Staff set a benchtop centrifuge's speed and time through this cover on the housing's sloping front. It closes the enclosure round mains electrics, so it must be rated V0. Spills must stay out, and it is wiped with 70% ethanol.

Datum: the housing's outer face at the cover's centre; x across, y up the slope, z outward, in mm.

- Housing: opening 139 x 55; 4 mm screw holes at x ±76, y ±27; flat for 40 above and below centre.
- Foam under the cover's rim: 1.5 thick, to be squeezed to 1.
- Key board: front face at z -2.1; 4 mm screw holes at x ±63.5, y ±21.
- Six key stems: 6.8 across, at x ±51, y -16, 0 and 16; tips at z 12.9; pressed with 2.6 N.
- Display: front at z 10.1, needing a central 65 x 17 view.
- Unbroken film, 158 x 60, glued over the front; keys are pressed through it.

Volume: 3,000 a year.

Two depths govern this cover: the keys must end just under the film, and the foam must be squeezed by a set amount. Both come from bosses moulded in one piece with the shell.

The front face is at z 13, 0.1 mm above the key tips, so the film lies flat. Four bosses reach back to z -2.1 and hold the key board. Four more end at z 0 on the housing while the rim stops at z 1, so tightening the screws cannot crush the foam below 1 mm. All have 2.9 mm pilots for 3.5 mm tapping screws, closed at the front.

The shell is ABS V0 with an even 2.5 mm wall, which clears the display by 0.4 mm. Its sides have 3° of draft for a straight pull square to the face. An outline of 168 x 70 mm leaves a flat for the film inside the 3.5 mm rounded edge.

The key holes are 14 mm across. That leaves 3.6 mm of film free to flex round each stem, and 2 mm webs between holes.

The model, in build123d:

```python
"""Console."""

from math import radians, tan
from build123d import *

BOSS_D = 7
PILOT = 2.9
CONSOLE_SIZE = (168, 70)
CONSOLE_CORNER = 9
CONSOLE_H = 13
CONSOLE_WALL = 2.5
KEY_HOLE = 14
KEY_H = 15
SEAL_GAP = 1
CONSOLE_SCREWS, KEYS = GridLocations(152, 54, 2, 2).locations, GridLocations(102, 16, 2, 3).locations
PANEL_Z = CONSOLE_H - KEY_H - 0.1
PANEL_HOLES = GridLocations(127, 42, 2, 2).locations
CUT = Mode.SUBTRACT


def turned(*profile, rounds=()):
    """A solid of revolution from (radius, z) corners; rounds lists (corner number, radius)."""
    with BuildPart() as body:
        with BuildSketch(Plane.XZ) as section:
            Polygon(*profile, align=None)
            for k, radius in rounds:
                fillet(section.vertices().sort_by_distance((*profile[k], 0))[0], radius)
        revolve(axis=Axis.Z)
    return body.part


def pad(x0, x1, y0, y1, z0, z1, taper=0.0, corner=0.0):
    """A block that rises or hangs from z0 to z1 and narrows by its taper."""
    with BuildPart() as body:
        with BuildSketch(Plane(((x0 + x1) / 2, (y0 + y1) / 2, z0))) as plan:
            Rectangle(abs(x1 - x0), abs(y1 - y0))
            if corner:
                fillet(plan.vertices(), corner)
        extrude(amount=z1 - z0)
        if taper:
            draft(body.faces().filter_by(Plane.XY, reverse=True), Plane((0, 0, z0), z_dir=(0, 0, z1 - z0)), taper)
    return body.part


def boss(d, z0, z1, taper=0.5):
    """A round post or core pin, d across at z0."""
    return turned((0, z0), (d / 2, z0), (d / 2 - abs(z1 - z0) * tan(radians(taper)), z1), (0, z1))


def pod(inset=0.0):
    x, y = (size / 2 - inset for size in CONSOLE_SIZE)
    with BuildPart() as body:
        add(pad(-x, x, -y, y, SEAL_GAP, CONSOLE_H - inset, 3, CONSOLE_CORNER - inset))
        fillet(body.edges().group_by(Axis.Z)[-1], 3.5 - inset)
    return body.part


under = CONSOLE_H - CONSOLE_WALL
with BuildPart() as console:
    add(pod())
    add(pod(CONSOLE_WALL), mode=CUT)
    for places, z in ((CONSOLE_SCREWS, 0), (PANEL_HOLES, PANEL_Z)):
        with Locations(places):
            add(boss(BOSS_D, under + 1, z))
            add(boss(PILOT, z, under), mode=CUT)
    with BuildSketch(Plane.XY.offset(under)):
        RectangleRounded(65, 17, 1)
        with Locations(KEYS):
            Circle(KEY_HOLE / 2)
    extrude(amount=CONSOLE_WALL, mode=CUT)

result = console.part
```
